Each end of a pallet truck's lift cylinder hangs on a pin, the same at both ends: 400 a year.

The pin passes through two lugs, each 15 mm thick, with 48 between them and holes of 20.25. Between them sits the cylinder's eye with a dry bush, bore 20 and 30 long. At the lower end a deck lies 27 below the pin's axis.

The load is 22 kN in normal lifting and 33 kN in a jolt, always in the same direction. The cylinder tilts slightly on every lift, and the bush has to take that movement.

A fitter must be able to put the pin in and take it out by hand, and reaches only one side of the lugs.

In a jolt each half of the pin carries 16.7 kN over about 24 mm, from bush to lug. That is 0.40 kN m, or some 510 MPa in a 20 mm pin. Structural steel would bend, so it is quenched and tempered 42CrMo4 bar. The flange takes bar of 45, whose yield at that thickness is at least 650, or 1.27 times the stress in a jolt. The shank is turned and ground to 19.96.

That size slips in by hand. A loose fit does no harm here, as the load never reverses.

Everything that holds the pin is on the fitter's side: a flange of 42 x 3, with a 5.5 mm hole 16 off the axis for an M5 screw into the lug. The screw keeps the pin in and also stops it turning, which leaves the movement to the bush. The flange clears the deck by 6.

The shank is 75 long. It has 12 mm in the far lug and ends 3 short of its outer face, so nothing sticks out there.

The part in OpenSCAD (millimetres):

```openscad
// Cylinder pin. A slip fit. A thread-locked screw through its flange keeps it in and still, so that the bush takes the cylinder's swing.

$fn = 96;

PLAY = 0.04;  // comes off every running shaft and spigot
CLEAR_5 = 5.5;  // clearance hole
PIN_D = 20;
RAM_LUG_T = 15;
RAM_PIN_L = 75;
RAM_FLANGE_D = 42;
RAM_FLANGE_T = 3;
RAM_KEEPER = 16;  // the flange's screw goes into the lug this far behind the pin
PLUNGER_D = 45;
RAM_LUG_X = PLUNGER_D / 2 + 1.5 + RAM_LUG_T / 2;
RAM_HALF = RAM_LUG_X + RAM_LUG_T / 2;

FLANGE_CHAMFER = 0.5;
PIN_CHAMFER = 1;
eps = 0.01;


// Half section through the pin and its flange, the flange's underside at z = 0.
module profile() {
    flange_r = RAM_FLANGE_D / 2;
    pin_r = (PIN_D - PLAY) / 2;
    top = RAM_FLANGE_T + RAM_PIN_L;

    polygon([
        [0, 0],
        [flange_r - FLANGE_CHAMFER, 0],
        [flange_r, FLANGE_CHAMFER],
        [flange_r, RAM_FLANGE_T],
        [pin_r, RAM_FLANGE_T],
        [pin_r, top - PIN_CHAMFER],
        [pin_r - PIN_CHAMFER, top],
        [0, top]
    ]);
}


module pin() {
    translate([0, 0, -RAM_HALF - RAM_FLANGE_T])
        difference() {
            rotate_extrude() profile();
            translate([RAM_KEEPER, 0, -eps])
                cylinder(d = CLEAR_5, h = RAM_FLANGE_T + 2 * eps);
        }
}


pin();
```
